- Toothed disc that drives a robot's rubber track by the lugs on its inside.
- Lugs: pitch 14.8 mm on a 33 mm radius. At the foot 8 mm along the track and 9 mm across; 6 mm high; tips rounded to 2.5 mm.
- The track's inner face runs at 31.5 mm radius, on a plain drum at each side of the disc. The disc also sets the space between these drums, where the lugs run.
- Centre: a hub barrel 27.95 mm in diameter.
- Three M4 screws on a 38 mm circle clamp drum, disc, drum and hub.
- Torque: 1.2 N m in normal running, 3 N m when stalled.
- Grit gets in.
- 400 a year.

2π x 33 / 14.8 gives 14 pockets. The drums carry the track, so the star only has to push, and a flat profile will do: 10 mm 6061-T6 plate, laser cut, with the screw holes drilled in a jig. Hard anodising, 0.04 mm thick, slows the wear by grit but doesn't stop it, as quartz is harder; once the layer is worn through, the bare aluminium goes faster, and a star whose teeth have worn hooked is due for replacement. The 10 mm thickness gives the 9 mm lugs 0.5 mm a side.

Each pocket is 9 mm wide at the rim for the 8 mm lug, and 7 mm deep for its 6 mm height. The floor is round, with a 4 mm radius, so that a lug can roll in and out; the tooth tips are rounded by 1 mm.

The teeth are 4.7 mm thick at their narrowest. If one tooth took the whole stalled pull, 3 N m / 33 mm = 91 N, it would see about 8 MPa.

The bore is 28.1 mm, 0.15 mm over the barrel. A laser doesn't hold that through 10 mm plate, so the bore is cut 1 mm small and then bored to size, before the screw holes are drilled. Between screw holes and pocket floors 3.25 mm remains.

The model, in build123d:

```python
"""Sprocket star."""

from math import asin, atan2, cos, hypot, radians, sin, tau
from build123d import *

CLEAR = {3: 3.4, 4: 4.5, 5: 5.5, 6: 6.6}  # clearance holes, ISO 273 medium
LUG_FOOT = (8, 9)
GROOVE_W, GROOVE_DEEP = 10, 7
END_D = 63
TEETH = 14
BACKLASH = 1
POCKET_R = 4
BARREL_D = 28
HUB_CIRCLE = 38


def polar(r, angle):
    return r * cos(radians(angle)), r * sin(radians(angle))


def round_circles(circles):
    """The outline that a taut string takes, anticlockwise round circles (x, y, radius); a negative radius is a hollow."""
    ways = [atan2(b[1] - a[1], b[0] - a[0]) + asin((a[2] - b[2]) / hypot(b[0] - a[0], b[1] - a[1])) for a, b in zip(circles, circles[1:] + circles[:1])]
    touch = lambda c, way: (c[0] + c[2] * sin(way), c[1] - c[2] * cos(way))
    with BuildSketch() as outline:
        with BuildLine():
            for k, c in enumerate(circles):
                if c[2]:
                    sweep = (ways[k] - ways[k - 1]) % tau - tau * (c[2] < 0)
                    ThreePointArc(touch(c, ways[k - 1]), touch(c, ways[k - 1] + sweep / 2), touch(c, ways[k]))
                Line(touch(c, ways[k]), touch(circles[(k + 1) % len(circles)], ways[k]))
        make_face()
    return outline.sketch


SCREW_CIRCLE = [polar(HUB_CIRCLE / 2, 120 * k) for k in range(3)]

rim, mouth = END_D / 2, (LUG_FOOT[0] + BACKLASH) / 2
with BuildPart() as star:
    with BuildSketch() as teeth:
        Circle(rim)
        with PolarLocations(0, TEETH):
            add(round_circles([(rim, -mouth, 0), (rim, mouth, 0), (rim - GROOVE_DEEP + POCKET_R, 0, POCKET_R)]), mode=Mode.SUBTRACT)
        fillet([v for v in teeth.vertices() if hypot(v.X, v.Y) > rim - 0.01], 1)
        Circle((BARREL_D + 0.1) / 2, mode=Mode.SUBTRACT)
        with Locations(*SCREW_CIRCLE):
            Circle(CLEAR[4] / 2, mode=Mode.SUBTRACT)
    extrude(amount=GROOVE_W)

result = star.part
```
